This is the backbone of a pipetting robot's vertical axis; 100 a year.

Datum: x, y from the lead screw, z from the arm's reference plane. Parts mount on a front face at y = 26.

- Y carriage, in front: edge 9.5 wide at x = -31.2; M4 at z = 43, 63.5; 4 mm dowels at z = 33.5, 73.5.
- Guide rail, 12 x 150: x = 0, z = -135 to 15, six M3 at 25 pitch.
- Screw's bearing housing: M4 at x = ±9, z = 22.4. Motor bracket: M3 at x = ±9, z = 69.2.
- Driver board behind, 2.4 W: M2.5 on 29 x 57, centred x = 1, z = 112.
- Cable chain's end: rests at z = 137.2, M3 at x = -45.3.
- End foot below z = -135: M3 at x = ±10.
- Sheet covers, z = -140 to 28: inner faces x = ±18.5 and y = 34, 2 mm bend radius; side screws M3 right, M2.5 left; rear screws M3 at x = -9, z = -110 and 5.
- Home switch lead: 12 mm bush at x = 6, z = 50.
- Cable clip behind: M3 at x = 4, z = 35.
- Rear stop of the Y travel: an 8 mm buffer meets the wing's rear face at x = -31.2, z = 53.5, with 185 N.

Load: 120 N upward at x = -83.5, y = -21.

Rail, bearings and motor must share one flat face, so I make one plate, milled from 7.94 mm aluminium 6061. It also spreads the driver's 2.4 W, which a sheet-steel back would do worse.

The body is 35 mm wide and 281 mm long. Its left edge stops at x = -16.5, clear of the cover's bend; one small lug reaches out to x = -18.5 for the cover's side screws. The right edge lies against the cover and takes its screws directly.

Just under the wing, the 3.5 mm fillet reaches x = -17.55 at the cover's top edge; at full thickness it would bite 0.26 mm into the bend. So the 2 mm cut in the plate's rear, left of x = -16.5, runs past the lug and the fillet up to z = 29.7. Its 1.7 mm corner, milled with a 3 mm cutter, starts at z = 28, where the cover ends. The wing loses a strip of 0.7 x 2 mm there, 0.4% of its neck's section.

A wing 49 mm high reaches left to the carriage, and a thin arm higher up carries the chain. The wing's neck is twisted by 120 x 51 = 6,100 N·mm, which gives 6,100 / (0.3 x 49 x 7.94²) = 6.6 MPa.

Two holes for 3 mm pins beside the rail's seat let the fitter push the rail straight before tightening it. Holes for the carriage's dowels are 0.03 mm over size, so the unit slides on.

CAD program (CadQuery, mm):

```python
"""Z back plate. Carries the Z axis and the moving end of the Y chain. It is the heat sink of the Z driver."""

import cadquery as cq

T5 = 4.76
T6 = 6.35
T8 = 7.94
T10 = 9.53
COVER, SHEET, BEND_R = 0.91, 1.21, 2  # painted covers, stainless sheet, their inside radius
PITCH = {2: 0.4, 2.5: 0.45, 3: 0.5, 4: 0.7, 5: 0.8, 6: 1, 8: 1.25}
CLEAR = {2: 2.4, 2.5: 2.9, 3: 3.4, 4: 4.5, 5: 5.5, 6: 6.6, 8: 9}
BORE_D = {2: 4.3, 2.5: 5, 3: 6, 4: 7.6, 5: 9.2, 8: 14}  # their counterbores
HEAD = 2.24  # a flat head, in thread diameters
PRESS, SLIP, LEAD_IN = 0.02, 0.03, 0.3  # reamed under a pin, reamed over it, chamfer at the mouth
DATUM_D = 3  # pins that rails and blocks are pushed against before their screws are tightened
POINT = 0.3  # a drill's point, in diameters


def grid(us, vs):
    return [(u, v) for u in us for v in vs]


def both(half, middle=0):
    return (middle - half, middle + half)


def row(count, pitch, middle=0):
    return [middle + (k - (count - 1) / 2) * pitch for k in range(count)]


Z_RANGE = (-83, 19)
MGN12 = dict(w=12, pitch=25, top=13)
Z_RAIL_L = 150
B625 = (5, 16, 5, 8.5)
BUSH = (9.6, 12)
BUMPER_H = 3
CHAIN_WALL = 1.5
SPINE_TOP = 100
SHELF_TOP = SPINE_TOP + SHEET
Y_CHAIN_X = 13.2
Y_CHAIN_R = 18
Z_UNIT_X = 58.5
Y_FACE = T10 + MGN12["top"] - Z_UNIT_X  # the Y block's top
Y_CAR_Z = (28.5, 78)
BACK_Y, BACK_X, BACK_Z, WING_X, WING_Z = 26, (-16.5, 18.5), (-135, 146), -37.5, (29, Y_CAR_Z[1])
BACK_REAR = BACK_Y + T8
CHAIN_ARM_X, CHAIN_ARM_Z = -55, both(5, SHELF_TOP + 2 * Y_CHAIN_R - 5)  # the Y chain's moving end lies on it
COVER_LUG = (-30, -6)  # under the two screws in the rear cover's side
Z_COVER_X = 18.5
Z_COVER_Z = (-140, 28)
Z_RAIL_Z = BACK_Z[0] + Z_RAIL_L / 2
SLIDE_Z = (-49, -6)
HOUSING_Z = SLIDE_Z[1] + Z_RANGE[1] + BUMPER_H
BEARING_Z = HOUSING_Z + 3
BEARING_TOP = BEARING_Z + 2 * B625[2]
HOUSING_TOP = BEARING_TOP - 0.3  # the bearings stand proud, so that the retainer clamps them at their least width
Z_PLATE_Z = 66

# holes through the plate, as (z, x)
Z_RAIL_PINS = grid(both(60, Z_RAIL_Z), [(MGN12["w"] + DATUM_D) / 2])
Z_DRIVER_HOLES = grid(both(28.5, 112), both(14.5, 1))
Z_LEAD_HOLE = (50, 6)
Z_CLIP = (35, 4)
BACK_SCREWS = grid((43, 63.5), [Y_FACE + T10 / 2])
BACK_DOWELS = grid(both(20, sum(WING_Z) / 2), [Y_FACE + T10 / 2])
Z_RAIL_SCREWS = grid(row(6, MGN12["pitch"], Z_RAIL_Z), [0])
HOUSING_SCREWS = grid([(HOUSING_Z + HOUSING_TOP) / 2], both(9))
Z_PLATE_SCREWS = grid([Z_PLATE_Z + T6 / 2], both(9))
Z_REAR_SCREWS = grid((-110, 5), [-9])


def outline(*corners):
    """A sketch through corners (u, v), or (u, v, radius)."""
    points = [c[:2] for c in corners]
    sketch = cq.Sketch().polygon(points + points[:1])
    for u, v, radius in (c for c in corners if len(c) == 3):
        sketch = sketch.reset().vertices(cq.selectors.NearestToPointSelector((u, v, 0))).fillet(radius)
    return sketch.reset()


def blind_threads(workplane, points, m, depth):
    """A blind thread is tapped 1.5 pitches past depth and drilled 1.6 pitches past that."""
    core, thread = round(m - PITCH[m] + 0.001, 2 if m < 3 else 1), depth + 1.5 * PITCH[m]
    end = thread + 1.6 * PITCH[m]
    tool = (
        cq.Workplane("XZ")
        .polyline([(0, 0), (m / 2, 0), (m / 2, -thread), (core / 2, -thread), (core / 2, -end), (0, -end - POINT * core)])
        .close()
        .revolve(360, (0, 0), (0, 1))
        .val()
    )
    return workplane.pushPoints(points).eachpoint(lambda loc: tool.moved(loc), True)


(left, right), (low, high) = BACK_X, BACK_Z
profile = outline(
    (left, low), (right, low), (right, high, 2), (left, high, 2),
    (left, CHAIN_ARM_Z[1], 3.5), (CHAIN_ARM_X, CHAIN_ARM_Z[1], 1), (CHAIN_ARM_X, CHAIN_ARM_Z[0], 2), (left, CHAIN_ARM_Z[0], 7),
    (left, WING_Z[1], 7), (WING_X, WING_Z[1], 2), (WING_X, WING_Z[0], 2), (left, WING_Z[0], 3.5),
    (left, COVER_LUG[1], 1.7), (-Z_COVER_X, COVER_LUG[1]), (-Z_COVER_X, COVER_LUG[0]), (left, COVER_LUG[0], 1.7),
)
part = cq.Workplane("XZ", origin=(0, BACK_Y, 0)).placeSketch(profile).extrude(-T8)

relief = Z_COVER_Z[1] + 1.7  # so that its rounded corner lies above the cover
part = part.cut(
    cq.Workplane("XZ", origin=(0, BACK_REAR - BEND_R, 0))
    .placeSketch(outline((WING_X, low), (left, low), (left, relief, 1.7), (WING_X, relief)))
    .extrude(-BEND_R)
)  # the lug and the wing's fillet keep clear of the cover's bend

dowel_d, pin_d = 4 + SLIP, DATUM_D - PRESS
part = (
    part.copyWorkplane(cq.Workplane("ZX", origin=(0, BACK_REAR, 0)))
    .pushPoints(BACK_SCREWS).cboreHole(CLEAR[4], BORE_D[4], 4.2)
    .pushPoints(HOUSING_SCREWS).cskHole(CLEAR[4], HEAD * 4, 90)
    .pushPoints(Z_PLATE_SCREWS).cskHole(CLEAR[3], HEAD * 3, 90)
    .pushPoints(Z_RAIL_SCREWS + Z_REAR_SCREWS + [Z_CLIP]).hole(3)
    .pushPoints(Z_DRIVER_HOLES).hole(2.5)
    .pushPoints([Z_LEAD_HOLE]).hole(BUSH[1])  # for the home switch's lead
    .pushPoints(BACK_DOWELS).cskHole(dowel_d, dowel_d + 2 * LEAD_IN, 90)
    .pushPoints(Z_RAIL_PINS).cskHole(pin_d, pin_d + 2 * LEAD_IN, 90)
)

# threads in the plate's edges: foot, cover's right and left sides, Y chain
foot = cq.Workplane("YX", origin=(0, 0, low))
cover_right = cq.Workplane("YZ", origin=(Z_COVER_X, 0, 0))
cover_left = cq.Workplane("ZY", origin=(-Z_COVER_X, 0, 0))
chain_arm = cq.Workplane("XY", origin=(0, 0, CHAIN_ARM_Z[1]))
part = (
    part.cut(blind_threads(foot, grid([BACK_Y + 3.5], both(10)), 3, 10 - T5))
    .cut(blind_threads(cover_right, grid([BACK_Y + T8 / 2], (-110, -10)), 3, 6 - COVER))
    .cut(blind_threads(cover_left, grid(both(7, sum(COVER_LUG) / 2), [BACK_Y + 2.5]), 2.5, 5 - COVER))
    .cut(blind_threads(chain_arm, [(Y_CHAIN_X - Z_UNIT_X, BACK_Y + T8 / 2)], 3, 6 - CHAIN_WALL))
)

result = part
```
